Thirty ball screws pull the ropes of a snake arm, and this deck takes their thrust. Measure from the pack's axis, angles from the top.

- Thirty bearings, 19 mm outside and 12 wide, at radius 126, every 12° from 0°, put in from behind. Each is pulled forward with 2,900 N, 3,600 at most; all together up to 15 kN. The screw's 12 mm thread goes on forward.
- Thirty guide rods, 12 mm, in front at radius 97, at the same angles. Each is bonded in and loads its seat with up to 36 N m.
- Six tie rods at radius 78, from 30° in 60° steps, between spacers with 12 mm spigots, 2.5 long, on both faces.
- Covers: they fit round the rim, 284 mm across, with M4 into the middle of its thickness at ±54° and ±126°.
- Leads and a long socket pass the middle, 120 mm wide.

Five a year.

The pull is forward, so each bearing goes in from behind and presses on a shoulder; the bond only keeps it from turning. In 16 mm plate a 12 mm seat leaves a 4 mm lip with a 15 mm hole. Under 3,600 N it sees 34 MPa of pressure and 15 MPa of shear.

The rods' seats are the hard point. They are bored 12 deep from the front, with a 4 mm floor. The lead-in and the chamfer on the rod's end take 0.5 each, so 11 bear, and each seat sees 6 x 36,000 / (12 x 11²) = 149 MPa from the moment alone. 6061-T6 yields at about 240, so it holds, but a shallower seat would lose margin fast.

The ring is laser-cut, 284 mm outside and 124 inside, then bored. Neighbouring bearing seats keep 7.3 mm of metal between them, and the rim 6.5. Six 12 mm through holes line up the spacers' spigots from both sides. Four M4 threads in the rim hold the covers.

CAD program (CadQuery, mm):

```python
"""Thrust plate. The pack's axis is z, which points forward, and x points to the top; the rear face lies at z = 270."""

import cadquery as cq

JOINTS = 10
LEAD_IN = 0.5
THREAD_PITCH = {2.5: 0.45, 3: 0.5, 4: 0.7, 5: 0.8, 6: 1, 8: 1.25, 10: 1.5, 12: 1.75, 16: 2, 20: 2.5, 24: 3}
TAP_DRILL = {2.5: 2.05, 3: 2.5, 4: 3.3, 5: 4.2, 6: 5, 8: 6.8, 10: 8.5, 12: 10.2, 16: 14, 20: 17.5, 24: 21}


def tap(place, m, depth):
    """Blind threads, with the core hole three pitches deeper."""
    return (
        place.circle(m / 2).extrude(-depth)
        .faces("<X").workplane().circle(TAP_DRILL[m] / 2).extrude(3 * THREAD_PITCH[m])
    )


ROPES = 3 * JOINTS
SCREW_R = 126
ROD_R = 97
TIE_R = 78
TIES = 6
THRUST_PLATE = (270, 16, 142, 124)
THRUST_BEARING = (6, 19, 12)
THRUST_SHOULDER = 15
ROD_D = 12
ROD_SUNK = 12
SPIGOT_D = 12

SHELL_ANGLES = (-54, 54, 126, 234)

z, t, r, hole = THRUST_PLATE
plate = cq.Workplane("XY", origin=(0, 0, z)).circle(r).circle(hole / 2).extrude(t)

# Rod holes in the front face
plate = (
    plate.faces(">Z").workplane()
    .polarArray(ROD_R, 0, 360, ROPES).hole(ROD_D, ROD_SUNK)
    .faces(">Z").edges(cq.selectors.RadiusNthSelector(0)).chamfer(LEAD_IN)
)

# Spigot holes and bearing seats in the rear face
plate = (
    plate.faces("<Z").workplane()
    .polarArray(TIE_R, 180 / TIES, 360, TIES).hole(SPIGOT_D)
    .faces("<Z").workplane()
    .polarArray(SCREW_R, 0, 360, ROPES).cboreHole(THRUST_SHOULDER, *THRUST_BEARING[1:])
    .faces("<Z").edges("%CIRCLE").filter(lambda e: e.radius() < hole / 4).chamfer(LEAD_IN)
)

# Shell screws, drilled from 4 mm outside the rim
shell_screw = tap(cq.Workplane("YZ", origin=(r + 4, 0, z + t / 2)), 4, 4 + 8)
for angle in SHELL_ANGLES:
    plate = plate.cut(shell_screw.rotate((0, 0, 0), (0, 0, 1), angle))

result = plate
```
